Tools of many makers bolt onto the end of a robot's wrist, and this piece is the face they meet, so it must follow ISO 9409-1-50-4-M6. From the outer face that means a 63 h8 register, a 31.5 H7 recess, and on a 50 mm circle a 6 H7 pin hole with four M6 threads at 45° and every 90° from it.

Behind, it enters a 63 mm bore 4 mm deep in an aluminium wrist end and stands 6 mm proud. That end has four M4 threads on the same circle, at 67.5° and every 90°, and two 4 mm pins at 100° and 285° that reach 5 mm into this piece. In the middle of its seat a 16 mm hole opens to a live circuit board, which splashes must not reach; the M4 threads run through to it too. The wrist twists with up to 55 Nm and carries 6 kg. Tools are changed often, and coffee and cleaning water reach the face. Yearly need: 400.

The standard fixes the front, so the choices lie in the material, the thickness and the way the back takes torque. I use stainless 304: the M6 threads are used again and again, and a bare face needs no coating that would wear or change the fits.

The disc is 10 mm thick, 4 mm in the wrist and 6 mm proud. That gives the M6 threads 10 mm of length and leaves a 4 mm floor under the 6 mm recess. Only the part inside the wrist is relieved, to Ø62.94; the proud register keeps its h8 size. The M6 threads run right through, and from them, and from round the rim, water could creep across a dry seat to the 16 mm hole. So the whole back is coated with a thin film of neutral silicone sealant before it is screwed on, and what squeezes into the M6 threads is cleaned out before it sets. The film is renewed whenever the disc has been off. Water can also creep under the M4 heads and down their threads to the board, so these screws go in with medium thread locker, which fills the threads.

The two pins take the twist: 55 Nm at 25 mm is 1.1 kN each, or 88 MPa of shear. The M4 heads are sunk 4.3 mm so that a tool lies flat, with 2.75 mm of metal left between each counterbore and the nearest M6 or pin hole. It is turned from bar, and recess, threads and pin hole are cut in one set-up.

The model, in CadQuery:

```python
"""Tool flange. ISO 9409-1-50-4-M6. Two dowels in its back take the wrist's torque."""

import math
import cadquery as cq

SLIP = 0.03
LEAD = 0.5  # lead-in chamfer
CLEAR = {2: 2.4, 2.5: 2.9, 3: 3.4, 4: 4.5, 5: 5.5, 6: 6.6, 8: 9}
COUNTERBORE = {2.5: 5, 3: 6, 4: 8, 5: 9.5, 6: 11, 8: 16}
SUNK = 0.3  # a head lies so far under its face
HUB_PIN_D = 4
PIN_DEPTH = 5.5


def polar(r, angle, centre=(0, 0)):
    return centre[0] + r * math.cos(math.radians(angle)), centre[1] + r * math.sin(math.radians(angle))


TOOL_D, TOOL_T, TOOL_PROUD, TOOL_PCD, TOOL_RECESS_D, TOOL_RECESS, TOOL_PIN_D = 63, 10, 6, 50, 31.5, 6, 6  # ISO 9409-1-50-4-M6
TOOL_H8 = 0.02  # off the register, to the middle of its tolerance
TOOL_DOWELS = [polar(TOOL_PCD / 2, a) for a in (100, 285)]


def circle_of(pcd, count, start=None):
    """Points of a bolt circle; they straddle the x axis unless a start angle is given."""
    return [polar(pcd / 2, (180 / count if start is None else start) + 360 * k / count) for k in range(count)]


# The register that stands proud is 63 h8; only the spigot in the wrist end is relieved.
register, spigot_r = (TOOL_D - TOOL_H8) / 2, (TOOL_D - 2 * SLIP) / 2

back = cq.Workplane("XY", origin=(0, 0, -TOOL_T))
dowel_holes = back.pushPoints(TOOL_DOWELS).circle((HUB_PIN_D + SLIP) / 2).extrude(PIN_DEPTH)

flange = (
    back.circle(spigot_r)
    .extrude(TOOL_T - TOOL_PROUD - LEAD)
    .faces(">Z")
    .workplane()
    .circle(register)
    .extrude(TOOL_PROUD + LEAD)
    .faces(">Z")
    .workplane()
    .hole(TOOL_RECESS_D, TOOL_RECESS)
    .faces("<Z or >Z")
    .edges()
    .chamfer(LEAD)
    .faces(">Z")
    .workplane(origin=(0, 0, 0))
    .pushPoints(circle_of(TOOL_PCD, 4))
    .hole(6)  # right through, so the back is coated with sealant when it is fitted
    .pushPoints([(TOOL_PCD / 2, 0)])
    .hole(TOOL_PIN_D, TOOL_RECESS)
    .pushPoints(circle_of(TOOL_PCD, 4, -22.5))
    .cboreHole(CLEAR[4], COUNTERBORE[4], 4 + SUNK)
    .cut(dowel_holes)
)

result = flange
```
